Needed: a left-handed propeller for a ducted, flooded thruster on an underwater drone, 60 a year. It sits directly on the motor's rotating bell.

Datum: the closed end face of the bell; distances run toward the motor.
- Bell: 34 mm outside diameter, 22 mm long. Its end plate is 3 mm thick, with two M3 threads 10 mm each side of the axis.
- Duct: 78 mm bore between 7 and 17 mm, wider on both sides.
- Fixed bodies of 40 mm diameter face the hub at -4 and at 23 mm. The one at -4 is hollow to 16 mm radius, which leaves room for screw heads.
- Thrust: 50 N at 3,500 rpm, with 0.5 N m available. It runs in both directions and reverses often.
- Sea water and sunlight; sand and weed pass through.

Fifty newtons through the ring between a 40 mm hub and 76 mm tips needs water at √(50/(1,025 × 0.00328)) = 3.9 m/s. A pitch of 72 mm gives 4.2 m/s at 3,500 rpm. That leaves little for slip, so thrust must be measured.

Three blades have elliptical sections, alike at both edges, because the propeller works both ways. They are cut at 38 mm radius, 1 mm from the duct.

The hub is a cup over the bell: 34.4 mm bore, 2.8 mm wall and a 3 mm floor for the two M3 screws. It stops 1 mm short of the fixed body at each end.

It is printed in ASA, which stands sunlight, on the end of its hub in 0.12 mm layers. The layers then run out along the blades. One blade's 17 N, about 11 mm from the hub, bends a root some 27 by 2.7 mm with about 10 MPa. Tumbling smooths the blades, and each propeller is balanced on its rotor.

CAD program (FreeCAD, mm):

```python
"""Left propeller. z runs toward the motor; the bell's closed end face lies at z = -7."""

import math
import FreeCAD as App
import Part
from FreeCAD import Vector

SIDES = (-1, 1)  # either side of the axis
CLEAR = {2.5: 2.9, 3: 3.4, 4: 4.5, 5: 5.5, 6: 6.6}
POD_R = 20
PROP_R = 38
BELL_D = 34
BELL_TOP = 15
BELL_END = -7
PROP_SCREW_R = 10
HUB_END = -10
PROP_PITCH, BLADE_Z, BLADES = 72, 3.5, [(13, 22, 3), (22, 29, 2.6), (31, 32, 2.1), (39, 24, 1.7)]  # radius, chord, thickness

hand = -1

sections = []
for radius, chord, thick in BLADES:
    angle = hand * math.atan2(PROP_PITCH, 2 * math.pi * max(radius, POD_R))
    centre = Vector(radius, 0, BLADE_Z)
    along = Vector(0, math.cos(angle), math.sin(angle))
    across = Vector(0, -math.sin(angle), math.cos(angle))
    foil = Part.Ellipse(centre + along * (chord / 2), centre + across * (thick / 2), centre)
    sections.append(Part.Wire([foil.toShape()]))
blade = Part.makeLoft(sections, True, False)

prop = Part.makeCylinder(POD_R, BELL_TOP - HUB_END, Vector(0, 0, HUB_END))
prop = prop.fuse([blade.rotated(Vector(0, 0, 0), Vector(0, 0, 1), turn) for turn in (0, 120, 240)])
prop = prop.common(Part.makeCylinder(PROP_R, 60, Vector(0, 0, -30)))
prop = prop.cut(Part.makeCylinder((BELL_D + 0.4) / 2, BELL_TOP - BELL_END, Vector(0, 0, BELL_END)))
for s in SIDES:
    prop = prop.cut(Part.makeCylinder(CLEAR[3] / 2, 4, Vector(s * PROP_SCREW_R, 0, HUB_END)))

result = prop.removeSplitter()
Part.show(result)
```
